Job: carry a card dial in front of the left servo of a small robot, and stay out of sight behind it.

All in mm from the floor (z), the body's front face (y, forward is minus) and the robot's middle (x). The servo's shaft lies at x = -43.4, z = 38. Its round gear boss, 11.4 across, runs from y = -7.5 to -11.5, and a smaller boss lies under it, up to z = 34.8. The dial is a half disc of 60, 1 thick, with its back on y = -11.5 and its straight edge at z = 36.5. The body's front, 1.5 thick, has a slot 1.7 wide at x = -28.75, from z = 40.9 to 51.6. A flat card wall beside the servo has its outer face at x = -51.1, from y = -6.8 to 15.2 and z = 23 to 42.7. The robot's head overhangs from z = 52.5, back from y = -5.5 and out to x = -40.

A finger may push the dial's rim with 1 N. Indoor use; 20,000 a year.

The boss is too small to hold a 60 mm dial by itself, so the bracket takes support from three places. It is a channel of 1.5 mm E-flute board, die cut and folded twice, with its web's face on y = -11.5 for the dial.

An arch 11.6 wide in the web saddles the boss. The web's lower edge is at z = 37, above the smaller boss, and it rises to 55, which the half disc still hides.

The inner leg ends in an 8 mm tab with a 2.5 mm shoulder on its lower side. The tab goes into the slot 2.5 high, then drops and hooks behind the body's front. This leg stops at z = 49, so it passes 3.5 under the head. The outer leg runs back to y = 12 along the wall beside the servo and is glued there. It tapers to 6 at its end.

CAD program (FreeCAD, mm):

```python
"""Left dial bracket."""

import FreeCAD as App
import Part
from FreeCAD import Vector

T = 1.5  # E flute; its flutes and liners are drawn as one solid card
FOLD_R = T  # inside a fold; a crease is a little tighter
FOLD = FOLD_R + T  # outside a fold
PLAY = 0.1  # between two layers, and to each side of a tab
SHOULDER, TAB_HEAD, TAB_LAND, TAB_TIP = 2.5, 6, 1.5, 1  # of a locking tab
SLIT = 3  # the least room between two rules of the die
PAD_T = 1.5
BODY_W = 72
SERVO_W = 11.8
SERVO_H = 22.7
BOSS_D = 11.4
BOSS_H = 4
AXIS_X, AXIS_Z = BODY_W / 2 + PAD_T + SERVO_W / 2, 38
SERVO_BACK_Y = 15.2
SLEEVE_GAP = 0.3
SLEEVE_W = PAD_T + SERVO_W + SLEEVE_GAP + T
DIAL_Y = SERVO_BACK_Y - SERVO_H - BOSS_H  # its back
BRACKET_Z, BRACKET_H, BRACKET_X = AXIS_Z - 1, 18, 28  # lower edge, height and inner leg
BRACKET_LEG_H, BRACKET_TAB_W, BRACKET_TAB_Z = 12, 8, 45
BRACKET_END_Y, BRACKET_END_H = 12, 6  # of the outer leg
SIDES = (-1, 1)


def polygon(points):
    """The flat face with these corners."""
    return Part.Face(Part.makePolygon(points + points[:1]))


def fillet_upright(shape, y, radius):
    """Round the full-height upright edges at y."""
    edges = [e for e in shape.Edges
             if abs(e.BoundBox.ZLength - BRACKET_H) < 0.01 and abs(e.CenterOfMass.y - y) < 0.01]
    return shape.makeFillet(radius, edges)


def tab(width, sides=(), shoulder=SHOULDER, neck=T + PLAY, head=TAB_HEAD):
    """A tab from y = 0: a neck that lies in a slot, and a head with a square shoulder on each of the given sides."""
    x, tip = width / 2, neck + head
    locking = [(x, 0), (x, neck), (x + shoulder, neck), (x + shoulder, neck + TAB_LAND), (x - TAB_TIP, tip)]
    plain = [(x, 0), (x, tip - TAB_TIP), (x - TAB_TIP, tip)]
    left, right = ([Vector(s * u, v, 0) for u, v in (locking if s in sides else plain)] for s in SIDES)
    return polygon(right + left[::-1]).extrude(Vector(0, 0, T))


def make_right_dial_bracket():
    """A channel behind the dial, with x from the body's middle. It saddles the servo's gear boss, hooks into the body's front and lies along the card wall beside the servo"""
    outer_x, top = BODY_W / 2 + SLEEVE_W + T, BRACKET_Z + BRACKET_H
    section = polygon([Vector(x, y, BRACKET_Z) for x, y in (
        (BRACKET_X, 0),
        (BRACKET_X, DIAL_Y),
        (outer_x, DIAL_Y),
        (outer_x, BRACKET_END_Y),
        (outer_x - T, BRACKET_END_Y),
        (outer_x - T, DIAL_Y + T),
        (BRACKET_X + T, DIAL_Y + T),
        (BRACKET_X + T, 0),
    )])
    bracket = section.extrude(Vector(0, 0, BRACKET_H))
    bracket = fillet_upright(bracket, DIAL_Y, FOLD)
    bracket = fillet_upright(bracket, DIAL_Y + T, FOLD_R)

    # The inner leg passes under the head; the outer one tapers.
    bracket = bracket.cut(Part.makeBox(FOLD, -DIAL_Y, BRACKET_H, Vector(BRACKET_X, DIAL_Y, BRACKET_Z + BRACKET_LEG_H)))
    taper = polygon([
        Vector(outer_x, DIAL_Y + FOLD + SLIT, top),
        Vector(outer_x, BRACKET_END_Y, BRACKET_Z + BRACKET_END_H),
        Vector(outer_x, BRACKET_END_Y, top),
    ])
    bracket = bracket.cut(taper.extrude(Vector(-T, 0, 0)))

    hook = tab(BRACKET_TAB_W, (1,))
    hook.Placement = App.Placement(Vector(BRACKET_X, 0, BRACKET_TAB_Z), App.Rotation(Vector(0, 1, 0), 90))
    bracket = bracket.fuse(hook)

    saddle_r = BOSS_D / 2 + PLAY
    saddle = Part.makeCylinder(saddle_r, T, Vector(AXIS_X, DIAL_Y, AXIS_Z), Vector(0, 1, 0))
    saddle = saddle.fuse(Part.makeBox(2 * saddle_r, T, BOSS_D, Vector(AXIS_X - saddle_r, DIAL_Y, AXIS_Z - BOSS_D)))
    return bracket.cut(saddle).removeSplitter()


result = make_right_dial_bracket().mirror(Vector(0, 0, 0), Vector(1, 0, 0))
Part.show(result)
```
